One plate must tie three guide blocks to a robot carriage's deck posts and hold its upright rack drive. From the rail's axis, the carriage's middle and the blocks' top: blocks 120 mm wide, with M12 threads on 100 × 80 mm, sit at 0 and ±285 mm; 50 × 110 mm posts, welded on, stand 105 mm outboard at 0 and ±360; the drive's axis is 215 mm outboard at +160, and its 135 mm pinion must pass and withdraw 12 mm; its base plate has slots on 110 × 200 mm, with a jack block behind it; an oiling post hangs 189 mm outboard at +20, a pinion guard 335 mm outboard; M18 switches stand 49 mm inboard at ±405; 4 mm oil lines for the blocks come down on the rail's axis at −170, −116 and +170; end stops finish at ±450. Each post brings up to 24 kN and the pinion 9.6 kN along, 3.7 across and 3.4 vertically; supports pass 75 mm inboard; 100 a year.

The drive has to stay square to the same blocks that guide the carriage, so one piece carries both. It is S355 of 35 mm, plasma-cut, and milled only after the posts are welded on and the whole is stress-relieved: a main strip 195 × 860 mm with a lobe that reaches 335 mm outboard between −15 and +290 mm.

Below, a seat 5 mm deep ends in a shoulder 60 mm outboard, against which the blocks line up. Above, the lobe is milled 1 mm down, parallel to that seat, which sets the pinion upright to the rack.

The lobe's opening is a slot 140 mm wide and 152 mm long. The 135 mm pinion passes through it and can move 12 mm out of mesh. Four M12 threads hold the drive's plate and two M8 its jack block.

With 30 mm left over the seat, 24 kN from one post at a 45 mm lever on its 110 mm gives 65 MPa. Two 18.5 mm holes take the switches, and three M4 threads hold clips for their leads.

CAD program (build123d, mm):

```python
"""Right carrier. x = 0 is the rail's axis, y = 0 the carriage's middle and z = 0 the plate's underside; the blocks' top lies at z = 5."""

import math
from build123d import *

GAUGE = 325  # centre line to each beam and rail
BEAM_H = 200
BEAM_Z = 100
BEAM_TOP = BEAM_Z + BEAM_H
EDGE_BREAK = 0.3
PAD_T = 25
SEAT_DEPTH = 5
RAIL_Z = BEAM_TOP + PAD_T - SEAT_DEPTH
BLOCK_W = 120
BLOCK_L = 171
BLOCK_H = 60
BLOCK_HOLES = (100, 80)
BLOCK_Y = (-285, 0, 285)  # their wipers stay on the rails with the buffers fully squeezed
MODULE = 4
HELIX = 19.5283
CROSS_MODULE = MODULE / math.cos(math.radians(HELIX))
RACK_PITCH_LINE = 35
RACK_X = 441
PINION_TEETH = 30
PINION_R = PINION_TEETH * CROSS_MODULE / 2
FELT_TEETH = 18
FELT_Y = 20
FELT_X = RACK_X + RACK_PITCH_LINE + FELT_TEETH * CROSS_MODULE / 2
BUFFER_Z = 395
DECK_L = 900
CARRIER_IN, CARRIER_OUT, CARRIER_T, CARRIER_SEAT, CARRIER_SEAT_X = 260, 455, 35, 5, GAUGE + BLOCK_W / 2  # the blocks lie against the shoulder of their seat
CARRIER_Z = RAIL_Z + BLOCK_H - CARRIER_SEAT
LOBE_OUT, LOBE_Y, LOBE_OPENING, OUT_OF_MESH, LOBE_SEAT = 660, (-15, 290), 140, 12, 1  # its top is milled parallel to the blocks' seat
RISER_X = 430
STOP_T = 20
STOP_SCREW_X = (298, 430)
STOP_THREAD = 22
CARRIER_L = DECK_L - 2 * STOP_T
SKIRT_SCREW_Y = (-260, 100, 260)
DRIVE_X = RACK_X + RACK_PITCH_LINE + PINION_R
DRIVE_Y = 160
PLATE_SCREWS = (110, 200)
JACK_X = 646
JACK_SCREW_PITCH = 44
SHROUD_SCREW_Y = (40, 120)
SWITCH_HOLE = 18.5
LIMIT_X = 276
LIMIT_Y = 405
LEAD_X, LEAD_GAPS = 300, (-280, -75)  # their leads are clipped to the carrier, and leave it between the risers
CLIP_SCREW = 10.5
CLIP_THREAD = 14
CLIPS = [(335, LEAD_GAPS[0], 90), (LEAD_X, 290, 0), (LEAD_X, 0, 0)]  # place and turn
CLEAR = {4: 4.5, 6: 6.6, 8: 9, 10: 11, 12: 13.5, 16: 17.5, 20: 22}
COUNTERBORE = {6: (11, 7), 10: (17.5, 11), 12: (20, 13)}
SIDES = (-1, 1)
HANGING = (Align.CENTER, Align.CENTER, Align.MAX)


def grid(across, along, x=0, y=0):
    """The four corners of a hole pattern."""
    return [(x + i * across / 2, y + j * along / 2) for i in SIDES for j in SIDES]


def bores(plane, points, d, depth):
    """Holes from a plane into the piece that is being built."""
    for point in points:
        with Locations(plane.location * Pos(*point)):
            Cylinder(d / 2, depth, align=HANGING, mode=Mode.SUBTRACT)


def slab(xs, ys, zs):
    """A block between limits."""
    return Solid.make_box(xs[1] - xs[0], ys[1] - ys[0], zs[1] - zs[0], Plane((xs[0], ys[0], zs[0])))


def top(z):
    return Plane.XY.offset(z)


BLOCK_SCREWS = [point for y in BLOCK_Y for point in grid(*BLOCK_HOLES, 0, y)]
BLOCK_OIL_Y = [y + (BLOCK_L / 2 + 30) * (1 if y < 0 else -1) for y in BLOCK_Y]
LOBE_TAPPED = {12: grid(*PLATE_SCREWS, DRIVE_X - GAUGE, DRIVE_Y), 8: [(JACK_X - GAUGE, DRIVE_Y + side * JACK_SCREW_PITCH / 2) for side in SIDES]}
CLAMP_Y = (-280, -100, 100, 280)  # holes that hold a carrier on the machine's table
FELT_HOLE, SKIRT_THREAD = [(FELT_X - GAUGE, FELT_Y)], 18
LIMIT_HOLES = [(LIMIT_X - GAUGE, end * LIMIT_Y) for end in SIDES]
CLIP_HOLES = [(x - GAUGE + CLIP_SCREW * math.cos(math.radians(turn)), y + CLIP_SCREW * math.sin(math.radians(turn))) for x, y, turn in CLIPS]
LOBE_SEAT_X, CARRIER_CORNER = CARRIER_OUT + 2 - GAUGE, 5  # the cutter of the seat passes the risers


def stop_holes(side):
    return [(side * (x - GAUGE), BUFFER_Z - CARRIER_Z) for x in STOP_SCREW_X]


side = 1

inner, outer, lobe = side * (CARRIER_IN - GAUGE), side * (CARRIER_OUT - GAUGE), LOBE_OUT - GAUGE
with BuildPart() as plate:
    with BuildSketch() as outline:
        with Locations(((inner + outer) / 2, 0)):
            Rectangle(CARRIER_OUT - CARRIER_IN, CARRIER_L)
        fillet(outline.vertices().group_by(Axis.X)[side > 0], CARRIER_CORNER)
        if side > 0:
            with Locations((outer, LOBE_Y[0])):
                Rectangle(lobe - outer, LOBE_Y[1] - LOBE_Y[0], align=Align.MIN)
            fillet([v for v in outline.vertices() if LOBE_Y[0] <= round(v.Y) <= LOBE_Y[1]], 15)
            with Locations((DRIVE_X - GAUGE + OUT_OF_MESH / 2, DRIVE_Y)):
                SlotCenterToCenter(OUT_OF_MESH, LOBE_OPENING, mode=Mode.SUBTRACT)
    extrude(amount=CARRIER_T)
    chamfer(plate.faces().filter_by(Axis.Z).edges(), EDGE_BREAK)
    add(slab(sorted((inner, side * (CARRIER_SEAT_X - GAUGE))), (-CARRIER_L / 2, CARRIER_L / 2), (0, CARRIER_SEAT)), mode=Mode.SUBTRACT)
    bores(top(CARRIER_T), BLOCK_SCREWS, CLEAR[12], CARRIER_T)
    bores(top(CARRIER_T), BLOCK_SCREWS, *COUNTERBORE[12])
    bores(top(CARRIER_T), [(0, y) for y in BLOCK_OIL_Y], 10, CARRIER_T)
    bores(top(CARRIER_T), [(side * (RISER_X - GAUGE), y) for y in CLAMP_Y], CLEAR[6], CARRIER_T)
    for face in (CARRIER_L / 2, STOP_THREAD - CARRIER_L / 2):
        bores(Plane.XZ.offset(face), stop_holes(side), 8, STOP_THREAD)
    if side > 0:
        add(slab((LOBE_SEAT_X, lobe), (-CARRIER_L / 2, CARRIER_L / 2), (CARRIER_T - LOBE_SEAT, CARRIER_T)), mode=Mode.SUBTRACT)
        bores(top(CARRIER_T), LIMIT_HOLES, SWITCH_HOLE, CARRIER_T)
        bores(top(CARRIER_T), CLIP_HOLES, 4, CLIP_THREAD)
        for d, points in LOBE_TAPPED.items():
            bores(top(CARRIER_T), points, d, CARRIER_T)
        bores(top(CARRIER_T), FELT_HOLE, CLEAR[10], CARRIER_T)
        bores(Plane.YZ.offset(lobe), [(y, CARRIER_T / 2) for y in SHROUD_SCREW_Y], 6, SKIRT_THREAD)
    else:
        bores(Plane((outer, 0, 0), x_dir=(0, 1, 0), z_dir=(-1, 0, 0)), [(y, -CARRIER_T / 2) for y in SKIRT_SCREW_Y], 6, SKIRT_THREAD)

result = plate.part
```
